Each pole of a circuit breaker needs a rocking handle, 1.2 million a year, that turns a finger's push into the thrust of a wire link. It swings 80° on a 2 mm pin, between bosses 8.1 mm apart, in a housing that is round in front, at 7.7 mm radius, and has a flat lower wall 7.4 mm from the axis; the housing's window lets the lever out, and its edges stop it. Outside, a tie bar with a channel 3.26 mm wide is held by a 1.2 mm cross pin 11.8 mm from the axis, and may put 50 N on one lever. Seen from the link's side, the 1.5 mm link enters 5.1 mm from the axis, 66° clockwise of the lever. On the other side lies a return spring of up to 12 N mm. Its 0.45 mm leg, 3 mm off the drum's face, leaves a 2.6 mm radius at 60° anticlockwise and runs 6 mm clockwise along the tangent. The part is touched by hand and sits near live metal.

The handle has to insulate, resist flame and stay stiff, so it is injection moulded in flame-retardant PA6-GF30, drawn along its axle. A drum of 7.2 mm radius and 7.8 mm width turns freely in the housing. The lever is 3.1 mm thick, which leaves 0.16 mm in the bar's channel. With all 50 N on it, the root 4.5 mm below the cross pin sees 225 N mm on about 11.8 mm³, or 19 MPa. The drum behind it is weaker, as the pocket described below leaves only a 1.5 mm rim and floor there. If one side of the rim took the whole moment, it would see 268 N mm on 2.9 mm³, or about 90 MPa, which is close to what moist PA6-GF30 bears. The floor and the rim's other side take a share that this sum leaves out, so moulded handles must still be loaded with 50 N at the cross pin before release.

A solid 7.8 mm drum would sink and cool slowly. I core it from the link's side with a curved pocket that leaves 1.4 mm round the axle, 1.5 mm at the rim and a 1.5 mm floor. The pocket stops short of the link's hole, which keeps solid material round it. The holes are 2.2, 1.65 and 1.3 mm for the pin, link and cross pin. A 1.6 mm stud, 3.35 mm long, stands on the other face and takes the spring's leg 4 mm along its length.

The model, in build123d:

```python
"""Handle. The lever points along X."""

from math import acos, atan2, degrees
from build123d import *

def polar(radius, angle, about=(0, 0)):
    return Vector(about) + Vector(radius, 0).rotate(Axis.Z, angle)


def bearing(way):
    return degrees(atan2(way.Y, way.X))


WALL = 1.5
DRAFT = 0.6
PLAY = 0.2
PIN_D = 2
AXLE, DRUM_R, DRUM_W, THROW = Vector(31.5, 59), 7.2, 7.8, 80
LEVER_T = 3.1
BAR_AT = 11.8
BAR_PIN_D = 1.2
HANDLE_OFF = 90 + THROW / 2
PIVOT, OPEN, OVERTRAVEL, PAST_CENTRE = Vector(54.5, 46.5), 15, 6, 12
POST = Vector(1, 12.5)
EYE_ANGLE, LATCH_EYE = 194, 4.5
LATCH_SET = 10
LINK_D = 1.5
CRANK_R = 5.1


def at_off(point, turn=OPEN):
    """Where a point of the mechanism lies in the pole."""
    return PIVOT + Vector(point).rotate(Axis.Z, turn)


CRANK_ANGLE = bearing(at_off(polar(LATCH_EYE, EYE_ANGLE + LATCH_SET, POST), -OVERTRAVEL) - AXLE) - PAST_CENTRE + THROW
HANDLE_SPRING = (0.45, 2.6, 190, 1810, 6, 8, 60)


def drafted(sketch, start, end, angle=DRAFT):
    """A sketch carried from one level to another, narrowing on the way."""
    with BuildPart() as prism:
        extrude(Pos(Z=start) * sketch, end - start, dir=(0, 0, 1))
        draft([f for f in prism.faces() if abs(f.normal_at().Z) < 0.5], Plane.XY.offset(start), angle if end > start else -angle)
    return prism.part


def pin(at, diameter, z0, z1):
    return Solid.make_cylinder(diameter / 2, z1 - z0, Plane((*tuple(at)[:2], z0)))


stud = polar(5.4, HANDLE_SPRING[2] - HANDLE_OFF - degrees(acos((HANDLE_SPRING[1] + HANDLE_SPRING[0] / 2 + 0.8) / 5.4)))
with BuildPart() as handle:
    with BuildSketch(mode=Mode.PRIVATE) as side:
        Circle(DRUM_R)
        SlotCenterPoint((BAR_AT / 2, 0), (BAR_AT, 0), LEVER_T)
        Rectangle(DRUM_R + 0.1, LEVER_T + 0.8, align=(Align.MIN, Align.CENTER))  # step at the lever's root
    add(drafted(side.sketch, -DRUM_W / 2, DRUM_W / 2))
    with BuildSketch(mode=Mode.PRIVATE) as hollow:
        SlotArc(CenterArc((0, 0), 4.1, CRANK_ANGLE - HANDLE_OFF + 55, 250, mode=Mode.PRIVATE), 3.2)
    add(drafted(hollow.sketch, DRUM_W / 2, WALL - DRUM_W / 2), mode=Mode.SUBTRACT)
    for at, diameter in (((0, 0), PIN_D + PLAY), (polar(CRANK_R, CRANK_ANGLE - HANDLE_OFF), LINK_D + 0.15), ((BAR_AT, 0), BAR_PIN_D + 0.1)):
        add(pin(at, diameter, -DRUM_W, DRUM_W), mode=Mode.SUBTRACT)
    add(pin(stud, 1.6, -DRUM_W / 2 - 3.35, -DRUM_W / 2))  # for the spring

result = handle.part
```
